The arm of a belt tensioner turns on a fixed post, and this part keeps it from coming off the front. Number needed: 100,000 a year.

Datum: pivot axis; z 0 at the arm's front, negative to the engine; angles anticlockwise. The post's shoulder is at z -6.5. Above it stands a 25 mm spigot with a cast key at 160°, 5.5 mm wide, round-ended and reaching radius 16.55. After fitting, the post's end is spread to a 28 mm head that closes at z -4.

Behind the part lies a plastic thrust washer, 42.6 x 65 mm, its front at z -6.5, which can turn with the arm. It pushes forward with 150 N. The part sits in a recess of the arm, 68 mm wide and open to the front, and must not turn. It meets salt spray and grit at up to 120 °C.

The gap from shoulder to head asks for a flat 2.5 mm sheet. DC01 steel is stamped in a progressive die, tumbled so that no burr cuts the washer, and zinc plated against salt.

At 62.6 mm across it covers nearly all of the washer and leaves about 2.7 mm all round to the turning recess. The thrust is spread over some 1,600 mm², about 0.1 MPa.

The 25.3 mm hole slips over the spigot and leaves 1.35 mm under the head, except at its notches. A 5.6 mm notch at 160°, reaching radius 16.9, takes the key, so the washer's drag does not have to be held by the head's grip. A like notch at 106° stays empty.

The rim has a round notch of 9.5 mm and a square one 11 mm wide. All are wider than the sheet is thick, so the punches last.

CAD program (CadQuery, mm):

```python
"""End plate."""

import cadquery as cq

SPIGOT_D = 25
PLATE_R, PLATE_FACE, PLATE_T = 31.3, -4, 2.5
PLATE_BACK = PLATE_FACE - PLATE_T
PLATE_HOLE = SPIGOT_D + 0.3
KEY_ANGLES, KEY_WIDTH, KEY_R = (160, 106), 5.6, 14.1  # a key cast on the post stands in the first
ROUND_NOTCH_ANGLE, ROUND_NOTCH_D = 67.5, 9.5
SQUARE_NOTCH_ANGLE, SQUARE_NOTCH_WIDTH, SQUARE_NOTCH_DEPTH, NOTCH_CORNER = -22, 11, 4.5, 1.5


def level(z, angle=0):
    return cq.Workplane("XY", origin=(0, 0, z)).transformed(rotate=(0, 0, angle))


def key_notch(angle, r=KEY_R, width=KEY_WIDTH):
    return level(PLATE_BACK, angle).center(r - 1.5, 0).slot2D(3 + width, width).extrude(PLATE_T)


plate = level(PLATE_BACK).circle(PLATE_R).circle(PLATE_HOLE / 2).extrude(PLATE_T)

for angle in KEY_ANGLES:
    plate = plate.cut(key_notch(angle))

round_notch = (
    level(PLATE_BACK, ROUND_NOTCH_ANGLE)
    .center(PLATE_R, 0)
    .circle(ROUND_NOTCH_D / 2)
    .extrude(PLATE_T)
)
square_notch = (
    level(PLATE_BACK, SQUARE_NOTCH_ANGLE)
    .center(PLATE_R, 0)
    .rect(2 * SQUARE_NOTCH_DEPTH, SQUARE_NOTCH_WIDTH)
    .extrude(PLATE_T)
    .edges("|Z")
    .fillet(NOTCH_CORNER)
)
plate = plate.cut(round_notch).cut(square_notch)

result = plate
```
